Each wheel of a six-wheeled rover is sprung by two struts side by side. This part holds both their upper eyes to the body.

Datum: the wall's outer face, on the wheel's centre line, at the height of the rail behind it.
- The wall is 1 mm sheet on a 20 mm square tube. Two M5 screws come out through both, 29.5 mm either side of the centre line.
- Strut eyes: 8 mm bore, 15.7 mm wide, centred 45.5 mm either side and 22 mm out from the wall. They turn on shoulder screws with an M6 thread 11 mm long, put in from the outer sides.
- Each strut pushes with up to 310 N, mostly upward and partly toward the wall, and swings a few degrees.
- Dust and showers.
- Six a year.

Two separate lugs would each hang on one screw and could turn on it. Joined by a web they share two screws 59 mm apart, and neither can turn.

The ears' outer faces are 75 mm apart, which puts the eyes at 45.5 mm when each shoulder seats on its ear. An ear is 16 mm wide and 16 mm high: wide enough for all 11 mm of the M6 thread, and for an M5 behind it. Strength follows easily. About 290 N upward, 17 mm beyond the web, gives 4.9 N·m on 683 mm³, or 7 MPa. The eye stands 16 mm beside the ear's middle, and that twist adds about 5 MPa of shear. The web carries the twist from ear to ear and is stressed most: 4.6 N·m on its 213 mm³ bends it with up to 22 MPa, where 6061-T6 yields at about 240 MPa.

The M5 threads are 11 mm deep and end short of the M6 holes that cross at 22 mm. Between the ears a pocket 43 mm wide leaves a 5 mm web, with 6 mm corners for the cutter. It is milled from 6061-T6, and the tapped holes are made in a jig.

The part in OpenSCAD (millimetres):

```openscad
// Strut lug. Two ears on a web, for both struts of a wheel, so that two screws hold it against turning.

$fn = 96;

TAP_DRILL = [[3, 2.5], [4, 3.3], [5, 4.2], [6, 5]];
PITCH = [[3, 0.5], [4, 0.7], [5, 0.8], [6, 1]];
SWING_W = 75;
LUG_REACH = 22;
LUG_W = 16;
LUG_WEB = 5;
LUG_X = (SWING_W - LUG_W) / 2;
WEB_R = 6;
EAR_R = 2;
eps = 0.01;

// A tapped hole, drilled three pitches deeper than its thread.
module tapped(size, length) {
    r = lookup(size, TAP_DRILL) / 2;
    depth = length + 3 * lookup(size, PITCH);
    rotate_extrude()
        polygon([
            [0, -eps], [size / 2, -eps], [size / 2, length],
            [r, length], [r, depth], [0, depth + r * tan(31)]
        ]);
}

module tapped_through(size, thickness) {
    tapped(size, thickness + 2 * lookup(size, PITCH));
}

module lug_holes() {
    for (way = [-1, 1]) {
        translate([way * SWING_W / 2, LUG_REACH, 0])
            rotate([0, -way * 90, 0])
                tapped_through(6, LUG_W);
        translate([way * LUG_X, 0, 0])
            rotate([-90, 0, 0])
                tapped(5, 11);
    }
}

// The gap between the ears, open at the top.
module gap() {
    translate([-SWING_W / 2 + LUG_W + WEB_R, LUG_WEB + WEB_R])
        offset(r = WEB_R)
            square([SWING_W - 2 * LUG_W - 2 * WEB_R, 2 * LUG_REACH - 2 * WEB_R]);
}

// The ears are rounded at their tips; the foot is cut square at y = 0.
module plan() {
    height = LUG_REACH + LUG_W / 2;
    intersection() {
        offset(r = EAR_R) offset(delta = -EAR_R)
            difference() {
                translate([-SWING_W / 2, -LUG_WEB])
                    square([SWING_W, height + LUG_WEB]);
                gap();
            }
        translate([-SWING_W / 2 - 1, 0])
            square([SWING_W + 2, height + 1]);
    }
}

difference() {
    linear_extrude(height = LUG_W, center = true)
        plan();
    lug_holes();
}
```
